Pocket pins stand in slots, open at the back, along a hollow steel rail. A plug in each end must keep them in.

Depths are from the pin axes, lengths from the rail's open end.

- Rail inside: 6.4 mm high before about 0.07 mm of powder a face; round front of 3.2 mm radius, centred 4 mm in front; flat back 10.2 mm behind.
- Rail outside: 8 mm high, from 8 mm in front to the wall, 11 mm behind.
- The slots are cut in one side of the rail only, a lip that ends 3 mm behind the axes. From there to the back that side is open.
- Five pins of 3.8 mm diameter at 4, 12, 20, 28 and 36 mm. They must turn freely and never move 3 mm back, where the slots end.
- A second plug comes from the other end, 80 mm away.
- One shape must fit both ends of two mirrored rails.
- Each pin pushes back with up to 5 N. Fitting is by hand, removal by a firm pull.
- 200,000 a year, indoors.

Everything that enters the rail is symmetric about its mid-height, so one ABS moulding serves all four ends.

A tongue 39 mm long runs behind the five pins and stops 1 mm short of the rail's middle. Its face starts 1.95 mm behind the axes, just clear of the pins. The 0.6 degree draft takes it back by 0.47 mm at the tip, which adds play. The tongue is a T: its stem points at the rail's back and stiffens it without a core in the tool. If the tip bends until the stem touches, a pin's axis moves only about 1.3 mm.

In front of the pins a half-tube shank, 13 mm long, fills the round nose with 0.3 mm of play. Six ribs take up that play, 0.05 mm tight on bare steel and about 0.12 mm with powder. The 8 mm head stands up to 0.6 mm proud of the rail and is cored to walls of 2 to 3 mm.

CAD program (OpenSCAD, mm):

```openscad
// End plug. The shoulder is at z = 0, the head above it. It fits any of the four rail ends.

$fn = 96;
eps = 0.01;

POCKETS = 10;
PITCH = 8;
BRACKET_W = POCKETS * PITCH;
BRACKET_T = 0.8;
BRACKET_R = 1.2;
RAIL_H = 8;
WALL_Y = 11;  // wall face
NOSE_Y = -4;  // centre of the nose
LIP_Y = 3;    // end of the lip
HEAD_L = 8;
HEAD_PROUD = 0.6;
HEAD_ROUND = 1;
DRAFT = 0.6;
SHANK_L = 13;
SHANK_WALL = 1.1;
SHANK_PLAY = 0.3;  // the play takes the powder and the scatter of the curl
HEAD_WALL = 2;
TONGUE_L = BRACKET_W / 2 - 1;  // it shuts five slots
TONGUE_T = 2;                  // thickness at its root
SHANK_Y = -2.5;   // face in front of the pins
TONGUE_Y = 1.95;  // face behind the pins
CRUSH_R = 0.6;
CRUSH_L = 9;
CRUSH = 0.05;  // the powder adds 0.07 to the crush

inset = BRACKET_T + SHANK_PLAY;
floor = HEAD_L - HEAD_WALL;
half = RAIL_H / 2 - inset;
rib = RAIL_H / 2 - BRACKET_T + CRUSH - CRUSH_R;
ribs = [
    [NOSE_Y - rib, 0],
    [WALL_Y - BRACKET_T + CRUSH - CRUSH_R, 0],
    for (x = [NOSE_Y + CRUSH_R, LIP_Y - SHANK_PLAY], y = [-rib, rib]) [x, y]
];

function arc(c, r, from, to, n = 24) =
    [for (i = [0:n]) let (a = from + (to - from) * i / n) c + r * [cos(a), sin(a)]];

// The rail's D shape with its nose toward -x.
module rail_outline(inset, wall_inset, corner) {
    r = RAIL_H / 2 - inset;
    wall = WALL_Y - wall_inset;
    hull() {
        translate([NOSE_Y, 0]) circle(r);
        for (s = [-1, 1])
            translate([wall - corner, s * (r - corner)]) circle(corner);
    }
}

// A convex outline drawn down from z = 0 that narrows by the draft.
// It starts eps above z = 0, to overlap what it joins or opens.
module drafted(l) {
    hull() {
        linear_extrude(eps) children();
        translate([0, 0, -l])
            linear_extrude(eps) offset(delta = -l * tan(DRAFT)) children();
    }
}

// A round of the head: radius r at the top, drafted, with both rims filleted.
module head_round(r) {
    low = HEAD_ROUND / 2;
    high = HEAD_L - HEAD_ROUND;
    low_x = r - (HEAD_L - low) * tan(DRAFT) - low / cos(DRAFT);
    high_x = r - HEAD_ROUND * tan(DRAFT) - HEAD_ROUND / cos(DRAFT);
    rotate_extrude()
        polygon(concat(
            [[0, 0]],
            arc([low_x, low], low, -90, -DRAFT),
            arc([high_x, high], HEAD_ROUND, -DRAFT, 90),
            [[0, HEAD_L]]
        ));
}

module head() {
    r = RAIL_H / 2 + HEAD_PROUD;
    corner = BRACKET_R + BRACKET_T;
    hull() {
        translate([NOSE_Y, 0, 0]) head_round(r);
        for (s = [-1, 1])
            translate([WALL_Y - corner, s * (r - corner), 0]) head_round(corner);
    }
}

module shank() {
    drafted(SHANK_L)
        polygon(concat(
            [[SHANK_Y, -half], [SHANK_Y, half]],
            arc([NOSE_Y, 0], half, 90, 270, $fn / 2)
        ));
}

module bore() {
    translate([0, 0, -SHANK_L])
        mirror([0, 0, 1])
            drafted(SHANK_L + floor)
                rail_outline(inset + SHANK_WALL, HEAD_WALL + 1, BRACKET_R);
}

module core() {
    core_w = WALL_Y - HEAD_WALL - SHANK_Y - SHANK_PLAY;
    core_h = RAIL_H + 2 * (HEAD_PROUD - HEAD_WALL);
    mirror([0, 0, 1])
        drafted(floor)
            translate([SHANK_Y + SHANK_PLAY, -core_h / 2])
                offset(r = CRUSH_R) offset(delta = -CRUSH_R)
                    square([core_w, core_h]);
}

module tongue() {
    back = TONGUE_Y + TONGUE_T;
    web = TONGUE_T / 2;
    root = TONGUE_T / 4;
    l = floor + TONGUE_L;
    difference() {
        translate([0, 0, floor])
            drafted(l)
                translate([TONGUE_Y, -half])
                    square([WALL_Y - inset - TONGUE_Y, 2 * half]);
        // the space on each side of the web, with a round root
        for (s = [-1, 1])
            hull()
                for (x = [back + root, WALL_Y], y = [web + root, RAIL_H / 2])
                    translate([x, s * y, -TONGUE_L - eps])
                        cylinder(h = l + 3 * eps, r1 = root + l * tan(DRAFT), r2 = root);
    }
}

module crush_rib() {
    rotate_extrude()
        polygon([
            [0, eps], [CRUSH_R, eps], [CRUSH_R, -CRUSH_L],
            [CRUSH_R / 6, -CRUSH_L - 2], [0, -CRUSH_L - 2]
        ]);
}

union() {
    // the shank is a half tube in the rail's nose, and the head is cored
    difference() {
        union() {
            head();
            shank();
        }
        bore();
        core();
    }

    // the tongue, a T, lies between the pins and the plate
    tongue();

    // six ribs bear in the rail, and hold by friction until a firm pull
    for (p = ribs)
        translate([p[0], p[1], 0]) crush_rib();
}
```
